- Links a toy robot's thigh to the gear that makes both legs swing in opposition. Datum: the robot's middle plane on the hip axis; distances run outward.
- Turns on a loose 4 mm steel axle, shared with the other leg's hub, that ends at 31.5 mm, and in 11.15 mm bores of the pelvis at 8.6 to 9.8 mm and 13.2 to 15 mm.
- Meshes 1:1 at 90° with a bevel gear of module 1.2 and 12 teeth, whose axis crosses at the datum.
- A 4 mm rod, fixed in the pelvis, runs past the gear parallel to the hip axis, 9.66 mm from it. The gear must stay clear of it.
- The thigh has a 7.4 mm bore from its thrust face at 15.25 mm and a 7.0 mm bore from 29.5 to 32.3 mm.
- A spring presses the thigh inward with 22 N, and with 27 N once it has moved out 1 mm. It bears on the washer head of a 2.2 x 6.5 mm thread-forming screw in the hub's end, at 39.1 mm.
- The hub drives the thigh up to about 0.2 N m, then lets it slip. The thigh clicks back into its one working position. Stops limit its swing to 46°.
- 200,000 a year, run dry or lightly greased.

One acetal moulding does three jobs here: gear, shaft and clutch half. Acetal slides on steel and on ABS without bushes.

Twelve bevel teeth stand at the inner end. They are cut off at a radius of 7.4 mm, which clears the rod by 0.2 mm. Behind them an 11 mm body runs in the pelvis and ends in a shoulder at 15.15 mm. Three teeth on this shoulder, 1 mm high with 45° flanks, hold the thigh. At a friction of 0.2 they let go at 27 N x 4.5 mm x 1.5 = 182 N mm, close to the target. They stand 120° apart, so within a swing of 46° the thigh can drop back in one place only.

Two journals, 7.2 and 6.8 mm, carry the thigh at both its bores. The step lets the thigh slide on from outside.

The axle's bore is 26.7 mm long. A core with 0.6° of draft would leave it 0.56 mm wider at one end, so it is moulded undersize and drilled to 4.1 mm in a jig. A pilot hole 7.4 mm deep takes the screw.

The part in CadQuery (millimetres):

```python
"""Hip hub. A bevel gear that turns on the hip axle and in the pelvis, with the clutch's teeth and the thigh's two journals, along z. Its bore is drilled."""

import math
import cadquery as cq

PIN_DRAFT = 0.6  # ribs, bosses and bores
PILOT_D = 1.75
LEG_X = 29.5  # middle plane of a leg
HUB_JOURNALS, HUB_END, HUB_PILOT = (7.2, 6.8), 9.6, 7.4  # the thigh turns on these when its clutch lets go; where the hub ends, and the depth of its screw hole
THIGH_PAD = -14.25
THIGH_LAND = 3
DETENTS, DETENT_H, DETENT_TIP = 3, 1, 0.4  # teeth with flanks at 45 degrees
HIP_SPRING = dict(wire=0.9, outer=8.8, active_coils=2.5, free_length=10.8, fitted_length=6.8, ends="closed")  # 22 N, and 27 N on the teeth's tips: the clutch lets go at 0.2 N m
SPRING_FLOOR = HUB_END - HIP_SPRING["fitted_length"]
HIP_BEVEL = (1.2, 12, 45, 7.4)
BEVEL_BACKLASH = 0.14
HUB_D = 11
HUB_BORE = 4.1


def rise(length, angle):
    return abs(length) * math.tan(math.radians(angle))


def polar(radius, angle):
    return radius * math.cos(math.radians(angle)), radius * math.sin(math.radians(angle))


def spun(*profile):
    """A body of revolution about z, from (radius, z) pairs."""
    points = [(0, profile[0][1]), *profile, (0, profile[-1][1])]
    return cq.Workplane("XZ").polyline(points).close().revolve(360, (0, 0, 0), (0, 1, 0))


def peg(d, tip, root, draft=PIN_DRAFT):
    """A boss or core pin of diameter d at its tip."""
    return spun((d / 2, tip), (d / 2 + rise(root - tip, draft), root))


def tooth_half_angle(module, teeth, radius, backlash):
    involute = lambda a: math.tan(a) - a
    pressure = math.radians(20)
    base = module * teeth / 2 * math.cos(pressure)
    return math.degrees((math.pi / 2 - backlash / module) / teeth + involute(pressure) - involute(math.acos(min(base / radius, 1))))


def toothed(z, teeth, flank):
    """A gear's outline from three points (radius, half angle) of a flank: root, middle and tip."""
    root, half = flank[0]
    wire = cq.Workplane("XY", origin=(0, 0, z)).moveTo(*polar(root, -half))
    for k in range(teeth):
        angle = 360 * k / teeth
        up, down = ([polar(r, angle + way * a) for r, a in flank] for way in (-1, 1))
        wire = (
            wire.threePointArc(up[1], up[2])
            .lineTo(*down[2])
            .threePointArc(down[1], down[0])
            .lineTo(*polar(root, angle + 360 / teeth - half))
        )
    return wire.close().val()


def bevel(gear):
    """Straight bevel teeth about z with the cone's apex at the origin."""
    module, count, cone, radius = gear
    cos, sin = math.cos(math.radians(cone)), math.sin(math.radians(cone))
    pitch = module * count / 2
    flank = [
        (
            math.tan(math.radians(cone) + math.atan(k * module * sin / pitch)),
            tooth_half_angle(module, count / cos, pitch / cos + k * module, BEVEL_BACKLASH) / cos,
        )
        for k in (-1.25, -0.1, 0.9)
    ]
    toe, back = bevel_span(gear)
    teeth = cq.Solid.makeLoft([toothed(z, count, [(t * z, a) for t, a in flank]) for z in (toe, back)], True)
    return cq.Workplane(obj=teeth).intersect(peg(2 * radius, toe - 1, back + 1))


def bevel_span(gear):
    module, count, cone, _ = gear
    heel = module * count / 2 / math.tan(math.radians(cone))
    return round(0.7 * heel, 1), round(heel + 1.2, 1)


HUB_SHOULDER = LEG_X + THIGH_PAD - 0.1


def detents(reach):
    """The teeth on the hip hub's shoulder, along z."""
    foot, tip = DETENT_TIP / 2 + DETENT_H + 0.2, DETENT_TIP / 2
    start = HUB_JOURNALS[0] / 2 - 0.6
    tooth = (
        cq.Workplane("YZ", origin=(start, 0, 0))
        .polyline([(-foot, HUB_SHOULDER - 0.2), (foot, HUB_SHOULDER - 0.2), (tip, HUB_SHOULDER + DETENT_H), (-tip, HUB_SHOULDER + DETENT_H)])
        .close()
        .extrude(reach - start)
    )
    return [tooth.rotate((0, 0, 0), (0, 0, 1), 90 + 360 * k / DETENTS) for k in range(DETENTS)]


HIP_GEAR_BACK = bevel_span(HIP_BEVEL)[1]

(first, second), end, floor = (d / 2 for d in HUB_JOURNALS), LEG_X + HUB_END, LEG_X + SPRING_FLOOR
toe, bore, deep = bevel_span(HIP_BEVEL)[0], HUB_BORE / 2, LEG_X + HUB_END - HUB_PILOT

hub = bevel(HIP_BEVEL).union(
    spun(
        (HUB_D / 2, HIP_GEAR_BACK),
        (HUB_D / 2 - 0.07, HUB_SHOULDER),
        (first, HUB_SHOULDER),
        (first - 0.04, HUB_SHOULDER + THIGH_LAND),
        (second + 0.04, floor - THIGH_LAND),
        (second, floor),
        (second - 0.1, end - 0.4),
        (second - 0.4, end),
    )
)

shell = peg(HUB_D - 0.2, HUB_SHOULDER + 2 * DETENT_H, HUB_SHOULDER - 0.5)
for tooth in detents(HUB_D):
    hub = hub.union(tooth.intersect(shell))

hub = hub.cut(spun((bore + 0.4, toe - 0.1), (bore, toe + 0.3), (bore, deep), (bore - 1.5, deep + rise(1.5, 31))))
hub = hub.cut(peg(PILOT_D - 2 * rise(HUB_PILOT, PIN_DRAFT), deep, end))

result = hub
```
